- Sits between a robot's wrist casting and the reducer that turns its tool, and centres the motor over that reducer.
- Datum: the reducer's mounting face; heights are upward.
- Reducer, below: 67 mm pilot, 5 mm high, flange 104 mm across, twelve M4 screws on 94 mm.
- Wrist casting, above: a flat ring face at height 24 mm, 120 mm outside, round an 88 mm bore. It may be tapped.
- Motor: stands on a loose ring, 80 mm across and 4 thick, with a 59 mm spigot below it. The motor's face is at 27 mm; its four M4 screws are on 70 mm.
- For service the motor lifts out upward, with a 57.8 mm wave generator on its shaft.
- Grease below must not reach the motor.
- Hanging load in a hard stop: 300 N and 80 N m of tilt.
- 300 a year.

A strain-wave gear needs its motor concentric with its case, so the reducer's 67 mm pilot and the 59 mm bore for the motor's ring are turned in one chucking. That bore also lets the 57.8 mm wave generator out with the motor.

The plate is 122 mm across and 24 mm thick, with a 3 mm spigot that centres it in the casting's 88 mm bore. An 82 mm recess takes the ring, and a step round the bore holds an O-ring that keeps the grease below.

Six M5 screws on 106 mm hold the plate from beneath. The reducer's flange overlaps their heads, so these are sunk 10 mm deep. The tilt puts 4 x 80 / (6 x 0.106) = 500 N on the worst screw, which is little for M5. The reducer's M4 threads are 12 mm deep. I use 6061, as the piece hangs at the end of the arm and the stresses are low.

The part in FreeCAD (millimetres):

```python
"""Motor plate."""

import math
import FreeCAD as App
import Part
from FreeCAD import Vector

PITCH = {3: 0.5, 4: 0.7, 5: 0.8, 6: 1, 8: 1.25, 10: 1.5, 12: 1.75, 16: 2}
TAP_DRILL = {3: 2.5, 4: 3.3, 5: 4.2, 6: 5, 8: 6.8, 10: 8.5, 12: 10.2}
CLEARANCE = {3: 3.4, 4: 4.5, 5: 5.5, 6: 6.6, 8: 9, 10: 11, 12: 13.5, 16: 18}
COUNTERBORE = {5: 9.5, 6: 11, 10: 18, 12: 20, 16: 26}
DRILL_POINT = 140
LEAD_IN = 0.5  # chamfer at the mouth of a seat

# screws on a bolt circle: thread, count, circle, first
WRIST_MOTOR_CORD, WRIST_MOTOR_BOLTS = 1.5, (4, 4, 70, 45)  # 400 W
WRIST_REDUCER_PILOT, WRIST_REDUCER_PILOT_L, WRIST_REDUCER_CASE_BOLTS = 67, 5, (4, 12, 94, 15)
GROOVE_DEEP = 0.8
GROOVE_WIDE = 1.4
SLIP = 0.02
PLATE_D, PLATE_H, PLATE_SPIGOT_D, SPIGOT_H, PLATE_BOLTS, PLATE_BOLT_SINK = 122, 24, 88, 3, (5, 6, 106, 0), 10
PLATE_BORE, MOTOR_RING_D, MOTOR_RING_T = 59, 80, 4  # the wave generator passes this bore on its motor

UP, DOWN = Vector(0, 0, 1), Vector(0, 0, -1)


def polar(radius, angle, z):
    return Vector(radius * math.cos(math.radians(angle)), radius * math.sin(math.radians(angle)), z)


def spots(ring, z):
    thread, count, circle, first = ring
    return [polar(circle / 2, first + 360 * k / count, z) for k in range(count)]


def turned(points):
    """Revolves (radius, z) corners about the z axis."""
    corners = [Vector(r, 0, z) for r, z in points]
    face = Part.Face(Part.makePolygon(corners + corners[:1]))
    return face.revolve(Vector(0, 0, 0), Vector(0, 0, 1), 360)


def drilled(places, direction, d, depth):
    return [Part.makeCylinder(d / 2, depth, place, direction) for place in places]


def point_of(d, angle=DRILL_POINT):
    return d / 2 / math.tan(math.radians(angle / 2))


def thread_depth(thread):
    return 2 * thread + 2


def tapped(places, direction, thread, depth=None):
    """Blind tapped holes, drilled three pitches deeper than the thread."""
    depth, core = depth or thread_depth(thread), TAP_DRILL[thread]
    floor = depth + 3 * PITCH[thread]
    holes = []
    for place in places:
        hole = Part.makeCylinder(thread / 2, depth, place, direction)
        drill = Part.makeCylinder(core / 2, floor - depth, place + direction * depth, direction)
        point = Part.makeCone(core / 2, 0, point_of(core), place + direction * floor, direction)
        holes.append(hole.fuse(drill).fuse(point))
    return holes


WRIST_MOTOR_UP = PLATE_H + SPIGOT_H
MOTOR_RING_SEAT = WRIST_MOTOR_UP - MOTOR_RING_T


def motor_plate_profile():
    rim, spigot, bore, unit, ring = (d / 2 for d in (PLATE_D, PLATE_SPIGOT_D - SLIP, PLATE_BORE, WRIST_REDUCER_PILOT, MOTOR_RING_D + 2))
    recess, groove, step = WRIST_REDUCER_PILOT_L + 1, bore + GROOVE_WIDE * WRIST_MOTOR_CORD, MOTOR_RING_SEAT - GROOVE_DEEP * WRIST_MOTOR_CORD
    return [(ring, WRIST_MOTOR_UP), (spigot - LEAD_IN, WRIST_MOTOR_UP), (spigot, WRIST_MOTOR_UP - LEAD_IN), (spigot, PLATE_H), (rim - 1, PLATE_H), (rim, PLATE_H - 1),
            (rim, 1.5), (rim - 1.5, 0), (unit + LEAD_IN, 0), (unit, LEAD_IN), (unit, recess), (bore, recess), (bore, step - LEAD_IN), (bore + LEAD_IN, step), (groove, step),
            (groove, MOTOR_RING_SEAT), (ring, MOTOR_RING_SEAT)]


plate = turned(motor_plate_profile())
plate = plate.cut(drilled(spots(PLATE_BOLTS, 0), UP, CLEARANCE[PLATE_BOLTS[0]], PLATE_H))
plate = plate.cut(drilled(spots(PLATE_BOLTS, 0), UP, COUNTERBORE[PLATE_BOLTS[0]], PLATE_BOLT_SINK))
plate = plate.cut(tapped(spots(WRIST_REDUCER_CASE_BOLTS, 0), UP, WRIST_REDUCER_CASE_BOLTS[0], 12))
plate = plate.cut(tapped(spots(WRIST_MOTOR_BOLTS, MOTOR_RING_SEAT), DOWN, WRIST_MOTOR_BOLTS[0]))

result = plate
Part.show(result)
```
